A mobile robot's wheel drive needs a rigid, true seat on the chassis wall, a 3 mm steel plate whose lower edge is 57 mm below the axle line. The drive enters from outside with a 99.95 mm body and a 130 mm flange, which has six 6.6 mm holes on a 116 mm circle starting level with the axle; a socket on top of the body reaches 61.5 mm above the axle, is 22 mm wide, and must pass too. The seat may stand up to 10 mm outside the wall, and carries 1.8 kN upward at 107 mm outside it, 0.53 kN sideways at 127 mm below the axle, and 80 N m about the axle. Four seats on each chassis must agree after all heat and distortion of manufacture; 400 are needed a year.

The wheel's overhang and side push set the load: 1.8 kN × 107 mm + 0.53 kN × 127 mm = 260 N m. Six screws on a 116 mm circle see at most 260 / (3 × 0.058) + 530 / 6 = 1,580 N each, which M6 holds easily.

I weld a ring of S235 to the wall. It is laser-cut from 10 mm plate with 2 mm spare on its face and in its bore, then faced to 8 mm and bored to 100 mm after welding. All four are cut from one datum, so weld distortion goes out with the chips.

- The 8 mm left gives the M6 threads 1.3 diameters.
- The outside is 140 mm across, wider than the drive's flange, with a flat 57 mm below the axle so that it ends with the wall.
- A notch 24 mm wide, reaching 63 mm from the axle, lets the socket through.
- Two 5 mm pin holes, drilled in the blank after laser cutting, place the ring for welding.
- A 0.5 mm chamfer leads the drive into the bore.

The part in OpenSCAD (millimetres):

```openscad
// Drive mount. With stock on its face and in its bore, it is the blank as laser-cut; the two pin holes, left out there, are drilled before it is welded on.

$fn = 192;
eps = 0.01;

WHEEL_D = 254;
AXLE_Z = WHEEL_D / 2;
CHASSIS_Z = 70;
MOUNT_D = 140;
MOUNT_T = 8;
MOUNT_PIN = 5;  // two pins hold a mount on the side for welding
MOUNT_PIN_PCD = 120;
LEAD_NOTCH = [24, 63];  // width and reach of the notch that lets a finished drive's sockets through the mount
DRIVE_D = 100;
FLANGE_PCD = 116;

function ring(pcd, count, start = 0) =
    [for (k = [0 : count - 1]) let (a = start + 360 * k / count) pcd / 2 * [cos(a), sin(a)]];

MOUNT_PINS = [for (k = [0, 1]) ring(MOUNT_PIN_PCD, 3, 30)[k]];
FLANGE_HOLES = ring(FLANGE_PCD, 6);

stock = 0;
bore_r = DRIVE_D / 2 - stock;
bore_chamfer = 0.5;

// Circles of one diameter at the given centres.
module discs(d, centres) {
    for (p = centres)
        translate(p) circle(d = d);
}

module lead_notch(r = 4) {
    translate([0, LEAD_NOTCH[1] / 2])
        offset(r = r)
            square([LEAD_NOTCH[0] - 2 * r, LEAD_NOTCH[1] - 2 * r], center = true);
}

module profile() {
    difference() {
        circle(d = MOUNT_D);
        translate([-MOUNT_D / 2, CHASSIS_Z - AXLE_Z - MOUNT_D])
            square(MOUNT_D);
        circle(r = bore_r);
        if (stock == 0) {
            discs(6, FLANGE_HOLES);
            discs(MOUNT_PIN, MOUNT_PINS);
        }
        lead_notch();
    }
}

module mount() {
    difference() {
        translate([0, 0, -MOUNT_T])
            linear_extrude(height = MOUNT_T + stock)
                profile();
        if (stock == 0)
            translate([0, 0, -bore_chamfer - eps])
                cylinder(h = bore_chamfer + 2 * eps, r1 = bore_r - eps, r2 = bore_r + bore_chamfer + eps);
    }
}

mount();
```
